- Carries the right front motor of a quadcopter and must be replaceable on its own.
- Datum: underside, below the motor's axis; x outward along the arm, y toward the nose, z up.
- Motor on top: four M3 screws on a 16 mm circle, at 45 degrees to x; rotor 29.4 mm across. A retaining screw on the axis, its head 4.7 mm across, reaches 0.5 mm below the motor's face.
- Root: clamped between two plates 5.5 mm apart by M3 bolts at (-83.3, -0.5) and (-102.4, -1.3).
- Locating key: centre at (-113.2, -8.3). One 50 degree point faces the arm, turned 23.5 degrees toward +y, its rounded tip 8 mm from the centre. The neighbouring arms begin at lines 45 degrees either side of that point.
- Three wires and a plug 11.3 mm wide lie on top.
- Loads at the motor: 17 N in flight; 150 N in a crash without a lasting bend.
- Light weight matters. Outdoors.
- 400 a year.

The crash load sets the section. I mill the arm from 7075-T6 at the full 5.5 mm between the plates and pocket it from below, leaving a 0.8 mm top skin and 1.4 mm cross ribs. The top stays smooth under the wires.

The shank is 12.4 mm wide at 71 mm from the motor and tapers to 10 mm, close to the plug's width. At the wide end the section modulus is about 33 mm³, so 150 N gives 150 x 71 / 33 = 320 MPa against a yield of 503.

The root has a notch for the key's point with 0.03 mm of play. The point's flanks open 25 degrees each way and the arm leaves at 23.5, so it slides straight out. The root stops 0.2 mm short of each dividing line.

Beyond the motor the head runs on to x = 17.8, 3.1 mm past the rotor, and shields it from blows along the arm. Its leading side is fuller, but toward +y the rotor still overhangs it by up to 4.2 mm and is open to a blow. A 7 mm hole on the axis clears the retaining screw's head.

The model, in FreeCAD:

```python
"""Right front arm."""

import math
import FreeCAD as App
import Part
from FreeCAD import Vector

ARM_T = 5.5
FRONT_MOTOR, FRONT_HEADING = (49.2, 102.3), 68.5
FRONT_BOLTS = [(18.2, 25), (10.5, 7.5)]
M3_CLEAR = 3.2
ARM_HEAD = [(-24, 5, 30), (-15, 8.2, 20), (-8.5, 12.3, 4), (-1.5, 9.6, 10), (7, 10.4, 4), (12, 5.8, 10), (17.8, 3.2, 3.4)]       # from the motor's axis, x outward
FRONT_GUARD = ARM_HEAD[:3] + [(-1.5, 10.2, 10), (7, 11.6, 4), (12.5, 7.8, 10), (17.8, 5, 3.4)]      # the front arm's leading side is fuller
FRONT_SHANK = [(-85, 8.5, 2), (-71, 6.2, 60)]
ROOT_GAP, KEY_PLAY = 0.2, 0.03              # from a root to the middle line; to the key, which it meets within its bolts' play
KEY_WAIST = 4.7
KEY_FLANK = 25
KEY_TIP_R = 1.8
FRONT_ROOT = ([(8, 17, 3), (ROOT_GAP, 11, 1)], [(19, ROOT_GAP, 1), (24, 8, 5), (25.3, 17, 10)])          # on either side of the key
ARM_BEVEL, ARM_SKIN, ARM_RIB, POCKET_R = 0.5, 0.8, 1.4, 2.2      # pockets in the underside bring the arms near the mass of carbon ones
CHANNEL_ROOT, CHANNEL_NECK = 3.3, 3.8       # half widths of the pockets along the shank
FRONT_BAYS = (-80.5, -52, -24)              # where their ribs stand
NECK_POCKET = [(FRONT_BAYS[-1] + ARM_RIB / 2, CHANNEL_NECK, POCKET_R), (-15.5, 6.4, 15), (-8.6, 10.4, POCKET_R)]
HUB_POCKET, TIP_POCKET = (5.4, 16.6), [(8.6, 6.4, POCKET_R), (16.2, 2.5, POCKET_R)]
FRONT_ROOT_POCKET = [(-86.6, -6, POCKET_R), (-86.6, 5.4, POCKET_R), (-99, 5.4, POCKET_R), (-99, -2.2, 3), (-106.7, -2.2, POCKET_R), (-104.6, -8, POCKET_R), (-96.5, -9, 5)]
MOTOR_PCD, SHAFT_HOLE = 16, 7               # standard 16 mm motor pattern


def outline(corners):
    """A closed outline through (x, y, radius) corners, each rounded by its own radius."""
    ends = []
    for before, here, after in zip(corners[-1:] + corners[:-1], corners, corners[1:] + corners[:1]):
        p, r = Vector(here[0], here[1], 0), here[2]
        a = (Vector(before[0], before[1], 0) - p).normalize()
        b = (Vector(after[0], after[1], 0) - p).normalize()
        half = a.getAngle(b) / 2
        ends.append((p + a * (r / math.tan(half)), p + (a + b).normalize() * (r / math.sin(half) - r), p + b * (r / math.tan(half))))
    edges = []
    for (start, middle, end), following in zip(ends, ends[1:] + ends[:1]):
        edges.append(Part.Arc(start, middle, end).toShape())
        edges.append(Part.makeLine(end, following[0]))
    return Part.Face(Part.Wire(edges))


def flipped(corners):
    return [(x, -y, r) for x, y, r in corners]


def whole(half):
    """The full outline from its left half."""
    return outline(half + flipped(half)[::-1])


def polar(r, degrees):
    return r * math.cos(math.radians(degrees)), r * math.sin(math.radians(degrees))


MOTOR_HOLES = [polar(MOTOR_PCD / 2, 45 + 90 * k) for k in range(4)]


def on_arm(motor, heading, points):
    """Points of the airframe's plan, as seen from an arm: origin at its motor, x outward."""
    c, s = polar(1, heading)
    return [((x - motor[0]) * c + (y - motor[1]) * s, (y - motor[1]) * c - (x - motor[0]) * s, *rest) for x, y, *rest in points]


def key_point(play=0, gap=0):
    """One point of the key, between +x and +y: its tip and its two feet, play outside the key's own outline and gap from the axes."""
    slope = math.tan(math.radians(45 - KEY_FLANK))
    waist = KEY_WAIST + play / math.cos(math.radians(45 - KEY_FLANK))
    foot, tip = waist + gap * slope, waist / (1 - slope)
    return (gap, foot), (tip, tip), (foot, gap)


def key_notch():
    """The corners of the notch in which an arm's root takes one point of the key."""
    return [(*at, r) for at, r in zip(key_point(KEY_PLAY, ROOT_GAP), (0.8, KEY_TIP_R - 0.1, 0.8))]


def arm_pockets(bays, root):
    def corner(x):
        return x, CHANNEL_ROOT + (CHANNEL_NECK - CHANNEL_ROOT) * (x - bays[0]) / (bays[-1] - bays[0]), POCKET_R
    pockets = [whole([corner(start + ARM_RIB / 2), corner(end - ARM_RIB / 2)]) for start, end in zip(bays, bays[1:])]
    pockets += [outline(root), whole(NECK_POCKET), whole(TIP_POCKET)]
    length, width = HUB_POCKET
    pockets.append(whole([(-length / 2, width / 2, POCKET_R), (length / 2, width / 2, POCKET_R)]))
    return pockets


def hole(x, y, diameter):
    return Part.makeCylinder(diameter / 2, ARM_T + 2, Vector(x, y, -1))


def arm(side, motor, heading, shank, root, bolts, leading, pockets):
    """Its origin lies on its underside, under the motor."""
    profile = outline((shank + ARM_HEAD)[::-1] + on_arm(motor, heading, root[0] + key_notch() + root[1]) + flipped(shank + leading))
    part = profile.extrude(Vector(0, 0, ARM_T))
    part = part.makeChamfer(ARM_BEVEL, [e for e in part.Edges if e.CenterOfMass.z > ARM_T - 0.001])
    part = part.cut([pocket.extrude(Vector(0, 0, ARM_T - ARM_SKIN)) for pocket in pockets])
    holes = [hole(x, y, M3_CLEAR) for x, y in MOTOR_HOLES + on_arm(motor, heading, bolts)]
    holes.append(hole(0, 0, SHAFT_HOLE))
    part = part.cut(holes)
    if side < 0:
        part = part.mirror(Vector(0, 0, 0), Vector(0, 1, 0))
    return part


side = -1

result = arm(side, FRONT_MOTOR, FRONT_HEADING, FRONT_SHANK, FRONT_ROOT, FRONT_BOLTS, FRONT_GUARD, arm_pockets(FRONT_BAYS, FRONT_ROOT_POCKET))
Part.show(result)
```
